Design the insulation and grip of a 20-pole bridge that plugs into a row of relay sockets.

Heights are measured up from the socket tops, where the part lands; thickness is centred on the copper comb.

- The comb's bar is 120.6 x 0.8 mm and lies from 0.6 to 4.1 mm up. From it, 20 blades, 2.8 x 0.8 mm at 6.2 mm pitch, run down into the sockets. Corners at bar ends and blade roots are R0.4.
- Room: 124 mm long, 3.2 mm thick, 12 mm high.
- Solid cover on the bar: at least 0.5 mm. UL 94 V-0.
- A thumb presses with 100 N; the sockets resist a straight pull with 100 N.
- A 3 mm flat screwdriver levers it off, with 95 N mid-row or 51 N near an end.
- Fitters shorten it with side cutters; both pieces, of two poles or more, must still work.
- Yearly need: 200,000.

Because any piece may be cut off, the hold on the copper and the grip must repeat along the whole length. Moulding round the comb does this: plastic in the 19 gaps between blades traps the bar, with about 75 mm² in shear, or 1.3 MPa at 100 N.

The section is 10.3 mm high and 2.8 mm thick. A 4 mm band puts 1 mm over the bar's faces. Above it, a 1.5 mm deep channel leaves a 1.3 mm web flush with the back and a lip for the screwdriver. Levering mid-row bends the web with 95 N x 1.4 mm, hence 30% glass in the flame-retardant polyamide and 0.6 mm radii in the channel.

Seventeen pairs of V-grooves on each face, 0.4 mm deep, guide the cutters and leave 0.6 mm over the bar. They spare the web. The outermost gaps have none, as a cut there frees a lone pole.

A cut bares the end of the bar: live copper with no cover, where 0.5 mm is needed, and two pieces parted by a single cut can touch. The spine can't cover an end that is only made on site. The bridge's instructions therefore tell fitters to work with the power off and to cut at both grooves of a pair, which takes out 1.8 mm and ends each piece 0.9 mm short of the line between the sockets. There they stand an insulating separator plate on the rail beside each cut end, at least 0.5 mm thick, and high and wide enough to reach past the top and both faces of the plugged-in bridge. The copper itself stays bare behind the plate, so a cut piece must not be powered without one.

With 1° of draft from the comb's middle plane, and channel and grooves open along the pull, a two-plate mould needs no slides.

CAD program (CadQuery, mm):

```python
"""Spine. The insulation and grip, moulded round the comb. Origin: the middle of the face that the thumb presses.

Modelled upside down: Z runs from that face towards the socket tops, which are at SPINE_H.
"""

import cadquery as cq

POLES = 20
PITCH = 6.2
SPAN = (POLES - 1) * PITCH
BLADE_W = 2.8
STRIP_T = 0.8
BLADE_L = 6.6
CHAMFER_W = 0.5
CHAMFER_L = 0.8
BEVEL_L = 0.6
TIP_LAND = 0.4
BAR_H = 3.5  # 2.8 mm2 of unpierced copper for 36 A
BAR_COVER = 0.6  # plastic over the bar between the blades, which locks the comb in
CORNER_R = 0.4  # at the blade roots and the bar's ends
COMB_L = SPAN + BLADE_W
COMB_H = BAR_H + BAR_COVER + BLADE_L
SPINE_L = 121.8
SPINE_H = 10.3
SPINE_T = 2.8
BAND_H = 4.0
SHOULDER_H = 1.8
WEB_T = 1.3
LIP_H = 1.0
LIP_ROOT_H = 1.2
EDGE_R = 0.25
ROOT_R = 0.6
DRAFT = 1
CUTS = POLES - 3
GROOVE_W = 1.2
GROOVE_DEPTH = 0.4
RUN_OUT = 1.6
RUN_OUT_DEPTH = 0.2  # leaves the full cover on the bar's straight edge, away from the blades
RIB_W = 0.6  # cut out along both grooves, which parts the pieces by GROOVE_W + RIB_W
COMB_PLACE = cq.Location((0, 0, SPINE_H - BAR_COVER - BAR_H), (90, 0, 0))


def make_comb():
    """The conductor, lying flat. Origin: the middle of the bar's straight edge."""
    poles = [i * PITCH - SPAN / 2 for i in range(POLES)]
    side, tip, chamfer_y = BLADE_W / 2, BLADE_W / 2 - CHAMFER_W, COMB_H - CHAMFER_L
    blade = [(-side, BAR_H), (-side, chamfer_y), (-tip, COMB_H), (tip, COMB_H), (side, chamfer_y), (side, BAR_H)]
    blades = [(pole + x, y) for pole in poles for x, y in blade]

    # The end blades are flush with the bar's ends
    comb = (
        cq.Workplane("XY")
        .polyline([(-COMB_L / 2, 0), *blades[1:-1], (COMB_L / 2, 0)])
        .close()
        .extrude(STRIP_T / 2, both=True)
        .edges("|Z")
        .edges(cq.selectors.BoxSelector((-COMB_L, -1, -STRIP_T), (COMB_L, BAR_H + BAR_COVER, STRIP_T)))
        .fillet(CORNER_R)
    )

    # Lead-in on both faces of the tips
    bevel = (
        cq.Workplane("YZ")
        .polyline([(COMB_H - BEVEL_L, STRIP_T / 2), (COMB_H, TIP_LAND / 2), (COMB_H, STRIP_T / 2)])
        .close()
        .extrude(COMB_L, both=True)
    )
    return comb.cut(bevel).cut(bevel.mirror("XY"))


def vee(y, z, depth):
    """A groove's section, level at height z, in the face at y."""
    return (
        cq.Workplane("XY", origin=(0, y, z))
        .polyline([(-GROOVE_W / 2, 0), (0, -depth), (GROOVE_W / 2, 0), (0, depth)])
        .close()
    )


def run_out(section, point):
    """A groove's end, from its section to a point."""
    wire = section.val()
    sides = [cq.Wire.makePolygon([edge.startPoint(), edge.endPoint(), cq.Vector(*point)], close=True)
             for edge in wire.Edges()]
    faces = [cq.Face.makeFromWires(w) for w in [wire, *sides]]
    return cq.Workplane(obj=cq.Solid.makeSolid(cq.Shell.makeShell(faces)))


def spine_body():
    """The spine's outer shape, without the comb's room."""
    front, back = -SPINE_T / 2, SPINE_T / 2
    web, band_z = back - WEB_T, SPINE_H - BAND_H
    grooves = [((i - (CUTS - 1) / 2) * PITCH + side * (GROOVE_W + RIB_W) / 2, 0)
               for i in range(CUTS) for side in (-1, 1)]

    # In front it crosses band and lip, and runs out to a point down the shoulder
    front_end = (0, front + (web - front) * RUN_OUT / SHOULDER_H, band_z - RUN_OUT)
    front_groove = vee(front, 0, GROOVE_DEPTH).extrude(SPINE_H).union(
        run_out(vee(front, band_z, RUN_OUT_DEPTH), front_end))
    # In the back it runs out under the band, so that the web has no notch
    back_groove = vee(back, band_z, GROOVE_DEPTH).extrude(BAND_H).union(
        run_out(vee(back, band_z, GROOVE_DEPTH), (0, back, band_z - RUN_OUT)))

    # Drafted both ways from the comb's middle plane
    body = (
        cq.Workplane("XZ")
        .center(0, SPINE_H / 2)
        .rect(SPINE_L, SPINE_H)
        .extrude(SPINE_T / 2, both=True, taper=DRAFT)
        .faces("|Y")
        .edges("|X")
        .fillet(EDGE_R)
    )

    # Screwdriver channel between shoulder and lip
    channel = (
        cq.Sketch()
        .polygon([(front, LIP_H), (web, LIP_ROOT_H), (web, band_z - SHOULDER_H), (front, band_z), (front, LIP_H)])
        .vertices(">X")
        .fillet(ROOT_R)
    )
    body = body.cut(cq.Workplane("YZ").placeSketch(channel).extrude(SPINE_L, both=True))

    for groove in (front_groove, back_groove):
        shape = groove.val()
        body = body.cut(cq.Workplane("XY").pushPoints(grooves).eachpoint(lambda loc: shape.moved(loc)))
    return body


body, comb = spine_body(), make_comb().val().moved(COMB_PLACE)
result = body.cut(cq.Workplane(obj=comb))
```
